This is the outer cover of a pool robot. It takes bumps, sun and chlorine, but no lifting load. Datum: floor under the robot's middle, x along travel, z up.

- Chassis side walls stand inside at y ±168.4, with 3.4 mm holes at x ±110, z 188, reached from inside.
- Two lids fill the top over x ±156.5, y ±169.7.
- A centre strip takes a 3.5 mm screw through each side at x 0, z 201.
- Rollers 96 across and 300 long turn at x ±155, z 48.
- Buttons 36 × 34, corner radius 11, move in both ends at z 162.
- A 12 mm handle pivot crosses each side at z 175. The one at −y slides ±33.
- A cable gland 28 across leaves at +y, x 14.6, z 124.
- Handle arms sweep at y ±194 above z 100. Belt guards below reach z 78.6.

We need 10,000 a year.

Sun and knocks point to ASA, injection moulded with a 4 mm wall. The walls lean inward as they rise, so the shell leaves its tool upward. Four slides form the side and end openings.

The foot is at z 79, just above the guards. The rollers reach z 96 and would strike the end walls, so an arch up to z 125 opens each end. The sliding pivot gets a slot of 83 × 15.5 mm, which leaves 1.75 mm above and below it. The other pivot gets a 16 mm eye. The cable notch is 30 mm wide and open at the foot, so the main mould halves can form it. Its flanks lean 5° where they shut on each other.

At each chassis hole, a pad holds an M3 nut that clicks in from below past two nibs. These screws then enter from inside, and their heads do not show. Ribs 2.2 mm thick stiffen sides and ends.

The model, in CadQuery:

```python
"""Shell."""

import math
import cadquery as cq

DRAFT, FINE_DRAFT, SHUT_OFF = 1, 0.6, 5  # shut-off: where one half of a mould closes on the other
CLEAR = {2.9: 3.3, 3: 3.4, 3.5: 3.9, 4: 4.3, 4.2: 4.6, 4.8: 5.2, 5: 5.4, 6: 6.4}  # clearance holes
AXLE_X = 155
XL_CENTRES, SHAFT_RISE = 140.78, 10
SHAFT_X = math.sqrt(XL_CENTRES**2 - SHAFT_RISE**2) - AXLE_X
RIM_Z, CROWN_R, SKIRT_Z, SHELL_WALL, RIM_R = 211, 570, 79, 4, 4.5
SHELL_ROWS = [(SKIRT_Z, 177, 196, 40), (125, 174, 192, 39), (170, 167.5, 185, 37), (215, 158, 176.5, 34)]
END_BOW, SIDE_BOW = 5, 2
FACET = ((176.7, 208), (192.5, 98))  # the flat of each side, over which the handle swings
MOUTH_X, MOUTH_Y, MOUTH_R, MOUTH_BOW = 157, 170, 25, 11
ARCH_Z, ARCH_Y, ARCH_R = 125, 153.5, 20
SLOT_TRAVEL, SLOT_H = 33, 15.5
STRIP_SCREW_Z, STRIP_SCREW_Y = 201, 172
SHELL_SCREW_X, SHELL_SCREW_Z = 110, 188
SHELL_NUT_Y, M3_NUT = 170.6, (5.5, 2.4)
SHELL_SIDE_RIBS, SHELL_END_RIBS = (35, 50, 65, 80, 95), (45, 65, 85, 105, 125)  # each way from the middle
CABLE_Z = 124
NOTCH_W = 30
TUB_Y = 168.7
BUTTON_W = 36
BUTTON_H = 34
BUTTON_R = 11
BUTTON_Z = 162
PIVOT_Z = 175
SIDES = (-1, 1)


def tombstone(u, v, r, foot, start, end, lean=DRAFT):
    """Round about (u, v), with flanks that spread to the level foot; drawn from y = start to end."""
    way, t = math.copysign(1, v - foot), math.radians(lean)
    du, dv = r * math.cos(t), way * r * math.sin(t)
    spread = du + abs(v + dv - foot) * math.tan(t)
    return (
        cq.Workplane("XZ", origin=(0, start, 0))
        .moveTo(u - du, v + dv)
        .lineTo(u - spread, foot)
        .lineTo(u + spread, foot)
        .lineTo(u + du, v + dv)
        .threePointArc((u, v + way * r), (u - du, v + dv))
        .close()
        .extrude(start - end)
    )


def ribs(centres, size_x, size_y, top, foot):
    """Blocks in all four quarters, which narrow from top to foot."""
    return (
        cq.Workplane(cq.Plane((0, 0, top), (1, 0, 0), (0, 0, -1)))
        .pushPoints([(s * x, t * y) for x, y in centres for s in SIDES for t in SIDES])
        .rect(size_x, size_y)
        .extrude(top - foot, taper=FINE_DRAFT)
    )


def slope(degrees):
    return math.tan(math.radians(degrees))


def along(a, b, v):
    """The u at level v on the line from a to b, both (u, v)."""
    return a[0] + (b[0] - a[0]) * (v - a[1]) / (b[1] - a[1])


def mirrored(points):
    return points + [(-u, v) for u, v in points[::-1]]


def crown(rise=0):
    """The arc of the top, as a drum across the robot."""
    return cq.Workplane("XZ", origin=(0, 300, RIM_Z - CROWN_R)).circle(CROWN_R + rise).extrude(600)


def pillow(half_x, half_y, corner, end_bow=END_BOW, side_bow=0):
    """The plan of shell and lids: bowed ends and sides with round corners."""
    x, y = half_x - end_bow, half_y - side_bow
    outline = cq.Sketch()
    for s in SIDES:
        outline = outline.arc((s * x, -s * y), (s * half_x, 0.0), (s * x, s * y))
        if side_bow:
            outline = outline.arc((s * x, s * y), (0.0, s * half_y), (-s * x, s * y))
        else:
            outline = outline.segment((s * x, s * y), (-s * x, s * y))
    return outline.assemble().vertices().fillet(corner)


def shell_form(inset=0):
    """The shell as a solid, taken in by inset."""
    rows = [
        pillow(x - inset, y - inset, r - inset, END_BOW, SIDE_BOW).moved(cq.Location((0, 0, z)))
        for z, x, y, r in SHELL_ROWS
    ]
    flat = [(along(*FACET, z) - inset, z) for z in (SKIRT_Z - 5, RIM_Z + 5)]
    facets = cq.Workplane("YZ", origin=(-200, 0, 0)).polyline(mirrored(flat)).close().extrude(400)
    form = cq.Workplane("XY").placeSketch(*rows).loft().intersect(crown(-inset)).intersect(facets)
    if inset < SHELL_WALL - 0.1:
        form = form.faces(">Z").edges().fillet(RIM_R - inset)
    return form


def brush_arch():
    foot = [(ARCH_Y + 20, SKIRT_Z - 10), (ARCH_Y + 20, SKIRT_Z), (ARCH_Y, SKIRT_Z), (ARCH_Y - 2.5, ARCH_Z)]
    return (
        cq.Workplane("YZ", origin=(-250, 0, 0))
        .polyline(mirrored(foot))
        .close()
        .extrude(500)
        .edges("|X and >Z")
        .fillet(ARCH_R)
        .edges(cq.selectors.BoxSelector((-1, -ARCH_Y - 1, SKIRT_Z - 1), (1, ARCH_Y + 1, SKIRT_Z + 1)))
        .fillet(7)
    )


def cable_notch():
    return tombstone(-SHAFT_X, CABLE_Z, NOTCH_W / 2, SKIRT_Z - 5, MOUTH_Y, 250, SHUT_OFF)


def button_outline(gap=0):
    return cq.Sketch().rect(BUTTON_W + 2 * gap, BUTTON_H + 2 * gap).vertices().fillet(BUTTON_R + gap)


def shell_windows():
    """The openings in the shell's walls."""
    well = (
        cq.Workplane("XZ", origin=(0, -STRIP_SCREW_Y, STRIP_SCREW_Z))
        .circle(7.4 / 2)
        .extrude(250 - STRIP_SCREW_Y, taper=-FINE_DRAFT)
        .union(
            cq.Workplane("XZ", origin=(0, 2 - MOUTH_Y, STRIP_SCREW_Z))
            .circle(CLEAR[3.5] / 2)
            .extrude(STRIP_SCREW_Y + 1 - (MOUTH_Y - 2))
        )
    )
    slot = (
        cq.Workplane("XZ", origin=(0, -MOUTH_Y, PIVOT_Z))
        .slot2D(2 * SLOT_TRAVEL + SLOT_H + 1.5, SLOT_H)
        .extrude(250 - MOUTH_Y, taper=-FINE_DRAFT)
    )
    eye = (  # the far pivot doesn't slide
        cq.Workplane("ZX", origin=(0, MOUTH_Y, PIVOT_Z))
        .circle((SLOT_H + 0.5) / 2)
        .extrude(250 - MOUTH_Y, taper=-FINE_DRAFT)
    )
    button = (
        cq.Workplane("YZ", origin=(MOUTH_X, 0, BUTTON_Z))
        .placeSketch(button_outline(0.4))
        .extrude(250 - MOUTH_X, taper=-FINE_DRAFT)
    )
    return [well, well.mirror("XZ"), slot, eye, button, button.mirror("YZ")]


def nut_trap(x, foot):
    half, z = M3_NUT[0] / 2 + 0.05, SHELL_SCREW_Z
    nib = [(half + 0.08, foot), (half + 0.04, z - 4), (half - 0.3, z - 2.4), (half - 0.3, z - 1.8), (half, z - 1.6)]
    nut = mirrored([*nib, (half, z + half * slope(30)), (1.2, z + (2 * half - 1.2) * slope(30)), (1.1, z + 7.5)])
    return (
        cq.Workplane("XZ", origin=(x, SHELL_NUT_Y, 0))
        .polyline(nut)
        .close()
        .extrude(-(M3_NUT[1] + 0.2))
        .union(tombstone(x, z, CLEAR[3] / 2, foot, TUB_Y - 2, TUB_Y + 6.5))
    )


screws, foot = [s * SHELL_SCREW_X for s in SIDES], SHELL_SCREW_Z - 5

# screw pads and stiffening ribs
strip_pad = tombstone(0, STRIP_SCREW_Z, 5, RIM_Z + 1, MOUTH_Y, 190)
fittings = (
    ribs([(SHELL_SCREW_X, (TUB_Y - 0.2 + 190) / 2)], 9.2, 190 - (TUB_Y - 0.2), 205, foot)
    .union(strip_pad)
    .union(strip_pad.mirror("XZ"))
    .union(ribs([(x, 188) for x in SHELL_SIDE_RIBS], 2.2, 14, 160, 110))
    .union(ribs([(171.5, y) for y in SHELL_END_RIBS], 17, 2.2, 180, ARCH_Z + 3))
    .intersect(shell_form(SHELL_WALL / 2))
)

mouth = (
    cq.Workplane("XY", origin=(0, 0, PIVOT_Z))
    .placeSketch(pillow(MOUTH_X, MOUTH_Y, MOUTH_R, MOUTH_BOW))
    .extrude(RIM_Z + 5 - PIVOT_Z)
)
shell = (
    shell_form()
    .cut(shell_form(SHELL_WALL))
    .cut(mouth)
    .union(fittings)
    .cut(brush_arch())
    .cut(cable_notch())
)
for window in shell_windows():
    shell = shell.cut(window)
for x in screws:
    trap = nut_trap(x, foot - 1)
    shell = shell.cut(trap).cut(trap.mirror("XZ"))

result = shell
```
